A rotary switch hangs from a switchboard panel by one plate behind it. We need 50,000 of these plates a year. Depths are from the panel's rear face, positions from the shaft axis.

- **Panel:** 1 to 5 mm thick, with four 4.5 mm holes on a 48 mm square. Tapping screws 3.9 x 16 come through, their heads seated 1.3 mm ahead of the panel.
- **Detent housing:** 53.6 mm across, its front face 4 mm deep. Four 2.9 x 9.5 screws at (±19.4, ±10.3) enter it; their heads are 5.5 mm across and 2.4 high, and must not touch the panel.
- **Rotor:** a 12 mm hub turns in the plate and steadies the shaft. It ends 0.65 mm short of the panel.
- **Loads:** 650 g hanging, and 6 N·m from the housing about the shaft.
- **Room:** 75 x 75 mm; beside the housing, free to 24 mm deep.
- **Place:** damp cabinets, -25 to +40 °C; the plate must be self-extinguishing.

Panel thickness varies by 4 mm while the screw stays the same, and that shapes the corners. On a 5 mm panel the screw enters by 16 - 1.3 - 5 = 9.7 mm; on a 1 mm panel by 13.7. Each corner therefore has a boss 6 mm long behind the 4 mm plate, with a 3.1 mm pilot open at both ends. The screws form their own threads in it. 6 N·m on four screws 33.9 mm out is 44 N each.

The plate is a 64 mm square, moulded in flame-retardant, glass-filled nylon. Its floor is 2.5 mm, with pads and diagonal ribs rising to 4. The rim stops 0.4 mm lower, so the pads at the screws bear on the panel first.

The housing screws sit on 1.5 mm of plastic. That leaves 2.5 mm for a 2.4 mm head. A 54 mm collar, 1.5 mm deep, centres the housing, and the hub runs in a 12.3 mm bore.

The model, in build123d:

```python
"""Mounting plate. z = 0 is the face on the detent housing, 4 mm deep; Z points toward the panel."""

from math import cos, radians, sin
from build123d import *

DRAFT = 0.5
WALL = 2
PLAY = 0.1
PLATE, PLATE_CORNER, PLATE_T, SEAM = 64, 5, 4, 0.4
PANEL_HOLES = 48
PANEL_PILOT = 3.1
PANEL_BOSS = 8.2
PANEL_BOSS_H = 6
HOUSING_R = 27
BORE = 12.2
BOSS = 15
FIX_R = 22
FIX_ANGLE = 28
FIX_SEAT = 1.5
FLOOR = 2.5
RIB = 1.6
SIDES = (1, -1)
PANEL_SPOTS = [(i * PANEL_HOLES / 2, j * PANEL_HOLES / 2) for i in SIDES for j in SIDES]
FIX_SPOTS = [(i * FIX_R * cos(radians(FIX_ANGLE)), j * FIX_R * sin(radians(FIX_ANGLE))) for i in SIDES for j in SIDES]
UP, DOWN = ((Align.CENTER, Align.CENTER, end) for end in (Align.MIN, Align.MAX))
CUT = Mode.SUBTRACT


def level(z):
    return Plane.XY.offset(z)


def drafted(amount, angle=DRAFT, mode=Mode.ADD, face=None):
    """Extrudes the last sketch along Z, narrowing by the draft angle (widening, if that is negative)."""
    for prism in extrude(face, amount, mode=Mode.PRIVATE).solids():
        ends = prism.faces().filter_by(Plane.XY).sort_by(Axis.Z, reverse=amount < 0)
        add(prism.draft(prism.faces() - ends, Plane(ends[0].center(), z_dir=(0, 0, amount)), angle), mode=mode)


def holes(spots, d, z0, z1):
    with Locations([(x, y, z0) for x, y in spots]):
        Cylinder(d / 2, z1 - z0, align=UP, mode=CUT)


def cores(spots, d, floor, mouth):
    """Moulded holes, d across at the floor and opening toward the mouth."""
    for x, y in spots:
        drafted(mouth - floor, -DRAFT, CUT, Pos(x, y, floor) * Face(Wire.make_circle(d / 2)))


with BuildPart() as p:
    with BuildSketch():
        RectangleRounded(PLATE, PLATE, PLATE_CORNER)
    drafted(PLATE_T - SEAM)
    with BuildSketch(level(FLOOR)):
        RectangleRounded(PLATE - 2 * WALL, PLATE - 2 * WALL, PLATE_CORNER - WALL)
    extrude(amount=PLATE_T, mode=CUT)
    with BuildSketch(level(FLOOR)):  # pads and ribs that bear on the panel
        Circle(BOSS / 2 + 0.5)
        for angle in (45, -45):
            Rectangle(PANEL_HOLES * 2 ** 0.5, RIB, rotation=angle)
        with Locations(PANEL_SPOTS + FIX_SPOTS):
            Circle(4.5)
    extrude(amount=PLATE_T - FLOOR)
    with BuildSketch():  # register round the detent housing
        Circle(HOUSING_R + RIB)
        Circle(HOUSING_R, mode=CUT)
    extrude(amount=-1.5)
    with Locations([(x, y, 0) for x, y in PANEL_SPOTS]):
        Cone(PANEL_BOSS / 2 - 0.2, PANEL_BOSS / 2, PANEL_BOSS_H, align=DOWN)
    for mouth in (PLATE_T, -PANEL_BOSS_H):  # the panel screws form their own threads
        cores(PANEL_SPOTS, PANEL_PILOT, 0, mouth)
    holes(FIX_SPOTS, 3.4, 0, FIX_SEAT)
    holes(FIX_SPOTS, 6.2, FIX_SEAT, PLATE_T)
    cores([(0, 0)], BORE + PLAY, 0, PLATE_T)

result = p.part
```
